This part joins one side wall of a rack-mounted switch to a front post. We need 40,000 a year, half for each side.

Distances run back from the front panel, out from the side wall, and up or down from mid-height.

- Wall: M4 threads at ±15 mm height, 22 and 252 mm back. Other models use 43, 222 or 243 mm.
- Wall screws: 90° countersunk, 7 mm heads, sunk below the surface.
- Post: holes 11.55 ± 0.8 mm out, at 0 and ±15.875 mm height; inner edge 4 mm out.
- Post screws: 5.5 mm or M6, heads 10.8 mm.
- Front face flush with the panel, at most 43.66 mm high and 20.3 mm out, finish included.
- Loads: 84 N down at 252 mm, with under 0.5 mm permanent sag; separately 125 N sideways at 22 mm, with no permanent bend.
- Indoors, matt black. Screw-head teeth, at least 0.14 mm high, must reach bare metal.

The 125 N sideways load sets the sheet. Between the ear and the first screws, 20 mm is free, so 2 mm steel 43.4 mm high sees 125 × 20 / 28.9 = 87 MPa. DC01 yields at 140 MPa; 1.5 mm sheet would see 157.

One bend makes a 263 mm leg and a 20 mm ear. Its 1.5 mm inside radius ends 3.5 mm out, clear of the post's edge at 4 mm. The shape is symmetrical about mid-height, so one part serves both sides and one progressive die pays off.

Ten 4.6 mm holes match the threads. They are countersunk to 7.4 mm on the post side, which sinks the 7 mm heads. Cutting the cones after stamping avoids swelling the 1.6 mm webs between them.

Slots of 10 × 6.5 mm absorb the post's ±0.8 mm and pass M6. Black powder coat, 0.07 mm thick, is thin enough for the teeth to cut.

The slotted ear needs a test under both loads.

CAD program (CadQuery, mm):

```python
"""Bracket, lying on the face that meets the side wall: X runs back from the front panel, Y is height from the middle, Z runs out from the wall."""

import cadquery as cq

SHEET = 2
LENGTH = 263  # from the ear's outer face
HEIGHT = 43.4  # EIA-310 1U panel: under 43.66 with the coat and the die's tolerance
EAR = 20  # from the face that lies on the chassis; EIA-310 panel: under 482.6 over both ears with the coat
BEND_R = 1.5  # inside
CORNER_R = 2
POST_PITCH = 15.875
SLOT_OUT = 11.5  # meets post holes 465.1 apart from a chassis 442 wide
SLOT_L, SLOT_W = 10, 6.5
SLOT_ROWS = (-POST_PITCH, 0, POST_PITCH)
HOLE_D, SINK_D = 4.6, 7.4
ROW_PITCH = 30
PAIRS = (22, 43, 222, 243, 252)
HOLES = [(x, side * ROW_PITCH / 2) for x in PAIRS for side in (-1, 1)]

bracket = (
    cq.Workplane("XZ")
    .polyline([(0, 0), (LENGTH, 0), (LENGTH, SHEET), (SHEET, SHEET), (SHEET, EAR), (0, EAR)])
    .close()
    .extrude(HEIGHT / 2, both=True)
    .edges(cq.selectors.NearestToPointSelector((SHEET, 0, SHEET)))
    .fillet(BEND_R)
    .edges(cq.selectors.NearestToPointSelector((0, 0, 0)))
    .fillet(BEND_R + SHEET)
    .edges("(|Z and >X) or (|X and >Z)")
    .fillet(CORNER_R)
)

slots = (
    cq.Workplane("YZ")
    .pushPoints([(y, SLOT_OUT) for y in SLOT_ROWS])
    .slot2D(SLOT_L, SLOT_W, 90)
    .extrude(SHEET)
)

result = (
    bracket.cut(slots)
    .copyWorkplane(cq.Workplane("XY", origin=(0, 0, SHEET)))
    .pushPoints(HOLES)
    .cskHole(HOLE_D, SINK_D, 90)
)
```
